Four of these hang the drone's spray tank, with its packs and pump, on the landing legs.

The leg is a 20 mm aluminium tube that leans 20 degrees, its top towards the tank. At the height of the tank's fixing, the leg's axis is 32 mm outboard of an upright M6 thread with a level face. The tank is a large plastic moulding, so the thread may lie up to 2.5 mm nearer or farther. The screw has a 12 mm washer. The fixing sits in a recess: its end wall is 48 mm inboard of the leg's axis, its sides 19 mm from the screw.

Tank and load weigh about 160 N, and a full-power climb multiplies that by 2.5. The height on the leg is set in assembly, so the grip must be adjustable and then firm. 12,000 a year.

Each clamp carries 160 × 2.5 / 4 = 100 N. That is light work for glass-filled nylon, and one moulding can combine the leaning grip with a level lug.

The grip is a split ring, 28 mm outside, with two M3 holes through its ears. They face outboard, where a key reaches them. Each ear is 3.7 mm thick and some 35 mm high, and the screws sit 5.4 mm beyond the ring. 1 kN in each screw would bend the ears with some 135 MPa, and moist glass-filled nylon breaks at about 110. So each screw is tightened to 0.4 kN only, which takes 0.24 N m above the locknut's own drag and leaves 55 MPa. With a friction of 0.15, the ring then holds at least 240 N, against the 100 N that it carries. The bore is moulded small and drilled to 20 mm, because a drafted bore would touch the tube at one end only.

The lug is 4.5 mm thick and 25 mm wide. Its slot, 12.6 by 7 mm, lies across the machine and gives the M6 screw about 3 mm each way for the tank's scatter. From screw to ring is about 17 mm, so 100 N bends the lug with 1.7 N m, some 20 MPa without help. Two ribs beside the washer take most of it.

The mould opens along the leg's axis, so ring and slit need no slides.

CAD program (CadQuery, mm):

```python
"""Tank clamp."""

import math
import cadquery as cq

RIB_DRAFT = 0.6
SHUT_OFF = 3  # the lean of a window's edge, where the mould's halves close on each other
CLEAR = {3: 3.4, 4: 4.5, 5: 5.5, 6: 6.6}  # ISO 273 clearance holes
SKID_X = 255
SKID_Z = 16
LEG_D = 20
LEG_LEAN = 20
TANK_BOLT_X, TANK_LUG_T, TANK_CLAMP_L, PINCH_X, PINCH_Z, PINCH_HALF = 146, 4.5, 30, 18, (8, 22), 5.5
TANK_SLOT = (12.6, 7)
LEDGE_Z = 226
INSERT_FLANGE = 1.5


def tan(angle):
    return math.tan(math.radians(angle))


def rib(x0, x1, y, thick):
    """A rib along x from x0 to x1 with its root at z = -12."""
    return (
        cq.Workplane("XY", origin=((x0 + x1) / 2, y, -12))
        .rect(x1 - x0, thick)
        .extrude(TANK_CLAMP_L + 12, taper=RIB_DRAFT)
    )


lean, shut = math.radians(LEG_LEAN), math.radians(SHUT_OFF)
# a level plane, seen from a piece that sits on a leg
LEVEL = cq.Plane(
    origin=(0, 0, 0),
    xDir=(math.cos(lean), 0, -math.sin(lean)),
    normal=(math.sin(lean), 0, math.cos(lean)),
)
TANK_LUG_X = TANK_BOLT_X - SKID_X + (LEDGE_Z + INSERT_FLANGE - SKID_Z) * tan(LEG_LEAN)
# the face that the tank clamp's slit opens on
PINCH_END = cq.Plane(
    origin=(PINCH_X + 4.3, 0, TANK_CLAMP_L),
    xDir=(0, 1, 0),
    normal=(math.cos(shut), 0, math.sin(shut)),
)

tip = TANK_LUG_X - 8

# The lug, a level plate
lug = (
    cq.Workplane("XY", origin=(tip / 2, 0, -12))
    .placeSketch(cq.Sketch().rect(-tip, 25).vertices().fillet(3))
    .extrude(TANK_CLAMP_L + 12, taper=RIB_DRAFT)
    .intersect(cq.Workplane(LEVEL).rect(200, 100).extrude(TANK_LUG_T))
)

# The ribs that brace it, with a sloping top
slope = (
    cq.Workplane("XZ")
    .polyline([(0, -12), (0, TANK_CLAMP_L), (-10, TANK_CLAMP_L), (tip, 18), (tip, -12)])
    .close()
    .extrude(15, both=True)
)
for y in (-9.5, 9.5):
    lug = lug.union(rib(tip + 3, 0, y, 3.6).intersect(slope))

# The clamp's barrel and its pinch lugs, trimmed at the end and underneath
barrel = cq.Workplane("XY", origin=(0, 0, -12)).circle(14).extrude(TANK_CLAMP_L + 12, taper=RIB_DRAFT)
body = (
    lug.union(barrel)
    .union(rib(0, PINCH_X + 8, 0, 2 * PINCH_HALF + 0.4))
    .cut(cq.Workplane(PINCH_END).rect(50, 100).extrude(20))
    .cut(cq.Workplane(LEVEL).rect(200, 100).extrude(-50))
)

# The slit, and the slot for the tank's screw
slot_at = LEVEL.toWorldCoords((TANK_LUG_X, 0, TANK_LUG_T / 2))
slot = (
    cq.Workplane("XY", origin=slot_at.toTuple())
    .workplane(offset=-6)
    .placeSketch(cq.Sketch().rect(*TANK_SLOT).vertices().fillet(3.3))
    .extrude(12, taper=RIB_DRAFT)
)
body = body.cut(rib(0, PINCH_X + 8, 0, 4)).cut(slot)

# The bore for the leg, and the pinch screws' holes
pinch_holes = (
    cq.Workplane("XZ")
    .pushPoints([(PINCH_X, z) for z in PINCH_Z])
    .circle(CLEAR[3] / 2)
    .extrude(PINCH_HALF + 1.5, both=True)
)
result = (
    body.faces(">Z")
    .workplane(origin=(0, 0, TANK_CLAMP_L))
    .cskHole(LEG_D, LEG_D + 1.5, 90)
    .cut(pinch_holes)
)
```
